- One of two doors in the front of a control cabinet for a foam cutter. It shuts last and locks both.
- Datum: the centre of a shared opening 640 mm wide and 630 mm high. This door covers the right half.
- Gaps of about 3 mm are wanted all round and between the doors.
- Two weld-on lift-off hinges, 10 mm in diameter, stand at x = 318.5 mm, with their axis 4.8 mm in front of the door's face, at heights of -215 and +205 mm.
- A strip on the other door lies behind this one up to x = 14 mm.
- A cam lock at x = 45, height -10 mm, catches a post behind the middle. Its barrel is 19 mm across with two flats 16 mm apart, level when fitted.
- Light handling loads; dusty hall.
- 60 a year.

The door lies within its opening and is backed along its free edge by the other door's strip. A flat 2 mm sheet of DC01 is enough, and folded edges would get in the way of that strip.

It is cut to 315.5 x 624 mm. That leaves 3 mm at top, bottom and hinge side, and 1.5 mm to the centre line, so two such doors stand 3 mm apart. The strip overlaps it by 12.5 mm and serves as its stop.

The lock hole is 19.3 mm across, with flats 16.3 mm apart. The flats keep the barrel from turning with the key, and the extra 0.3 mm leaves room for the paint.

The corners are rounded to 3 mm. The hinges are welded straight to the edge, so the blank needs no other holes. An unfolded sheet can be bent by force, but hinges and lock hold it at both sides when shut. It is painted with the cabinet.

The part in CadQuery (millimetres):

```python
"""Right door. The origin is the middle of its front face, 159.25 mm right of the opening's centre; OPENING_Z and the second figure of LOCK_AT are heights above the floor."""

import cadquery as cq

SHEET = 2
OPENING = (640, 630)
OPENING_Z = 400
DOOR_GAP = 3
DOOR = (OPENING[0] / 2 - 1.5 * DOOR_GAP, OPENING[1] - 2 * DOOR_GAP)
LOCK_D = 19
LOCK_AT = (45, 390)


def make_left_door():
    return cq.Workplane("XZ").rect(*DOOR).extrude(-SHEET).edges("|Y").fillet(3)


# the lock's barrel has two flats
lock_plane = cq.Workplane(
    "XZ", origin=(LOCK_AT[0] - (DOOR[0] + DOOR_GAP) / 2, 0, LOCK_AT[1] - OPENING_Z)
)
lock_hole = (
    lock_plane.circle(LOCK_D / 2 + 0.15)
    .extrude(-SHEET)
    .intersect(lock_plane.rect(2 * LOCK_D, 16.3).extrude(-SHEET))
)

door = make_left_door().cut(lock_hole)

result = door
```
